- Carries an action camera on the flat roof of an underwater vehicle's fairing, tilted by hand and clamped.
- Camera housing: two hinge fingers, 3 mm thick, 6.2 mm between centres, bored for M5, their ends rounded to a radius of 7.5 mm about the hinge axis. Its lower edges lie 8.3 mm above the hinge axis, 18 mm ahead of it and 18 mm behind.
- Tilt: at least 40 degrees up and 50 down.
- The customer's M5 thumbscrew comes from starboard and needs an M5 nut, 8 mm across flats and 4.7 thick, held against turning.
- Roof: two M4 threads, 22 mm apart across the vehicle, for countersunk screws.
- Load: 0.23 kg, and about 3 N of drag at 1 m/s, 38 mm above the hinge.
- Salt water; 20 a year.

The camera's finger ends set the height: they reach 7.5 mm below the hinge, over a foot 4 mm thick, so the axis must stand more than 11.5 mm above the roof. Tilt needs less. At 50 degrees down the housing's front edge drops 8.5 mm below the hinge. I put the axis 12 mm above the roof, which leaves 0.5 mm under the finger ends and 3.5 mm under that edge, and allows 60 degrees.

- Three fingers, 2.8 mm thick at 6.2 mm pitch, leave 3.4 mm gaps for the camera's 3 mm fingers. The thumbscrew squeezes them together, and friction holds the tilt.
- A 13 mm boss on the port side has a hexagonal pocket, 8.2 mm across flats, where the nut is bonded.
- The foot is 38 x 36 x 4 mm. Its screws stand 18 mm behind the hinge, where a driver reaches them with the camera off. Drag pulls on each with only about 9 N.

Laser-sintered PA12 makes fingers and pocket in one piece, does not corrode, and gives a little when clamped.

The part in CadQuery (millimetres):

```python
"""Camera mount."""

import math

import cadquery as cq

PLAY = 0.2
PORT_D = 10.2
FAIRING_TOP = 110
CAMERA_X = 383
HINGE_Z = 122
FORK_T = 2.8
FINGER_PITCH = 6.2
FINGER_R = 7.5
MOUNT_T, MOUNT_SCREW = 4, (365, 11)
METRIC = {2.5: (0.45, 2.9), 3: (0.5, 3.4), 4: (0.7, 4.5), 5: (0.8, 5.5), 6: (1, 6.6), 10: (1.5, PORT_D)}
SUNK_HEAD = 2.24  # ISO 10642, in diameters
MOUNT_SCREWS = [(MOUNT_SCREW[0] - CAMERA_X, s * MOUNT_SCREW[1]) for s in (-1, 1)]


def fingers(body, offsets, thick, reach):
    """Hinge fingers round the y axis, reaching down to their root."""
    for y in offsets:
        finger = (
            cq.Workplane("XZ", origin=(0, y, 0))
            .moveTo(-FINGER_R, reach)
            .lineTo(-FINGER_R, 0)
            .threePointArc((0, FINGER_R), (FINGER_R, 0))
            .lineTo(FINGER_R, reach)
            .close()
            .extrude(thick / 2, both=True)
        )
        body = body.union(finger)
    return body


FORK_Y = FINGER_PITCH + FORK_T / 2

foot = FAIRING_TOP - HINGE_Z
mount = (
    cq.Workplane("XY", origin=(-7, 0, foot))
    .box(38, 36, MOUNT_T, centered=(True, True, False))
    .edges("|Z")
    .fillet(5)
    .faces(">Z")
    .workplane(origin=(0, 0, 0))
    .pushPoints(MOUNT_SCREWS)
    .cskHole(METRIC[4][1], SUNK_HEAD * 4, 90)
)
mount = fingers(mount, (-FINGER_PITCH, 0, FINGER_PITCH), FORK_T, foot + 1)
mount = mount.union(cq.Workplane("XZ", origin=(0, FORK_Y, 0)).circle(13 / 2).extrude(-5))
mount = mount.cut(cq.Workplane("XZ").circle(5.3 / 2).extrude(20, both=True))
nut = (  # holds the nut
    cq.Workplane("XZ", origin=(0, FORK_Y + 0.5, 0))
    .polygon(6, 2 * (4 + PLAY / 2) / math.cos(math.pi / 6))
    .extrude(-6)
)
mount = mount.cut(nut)

result = mount
```
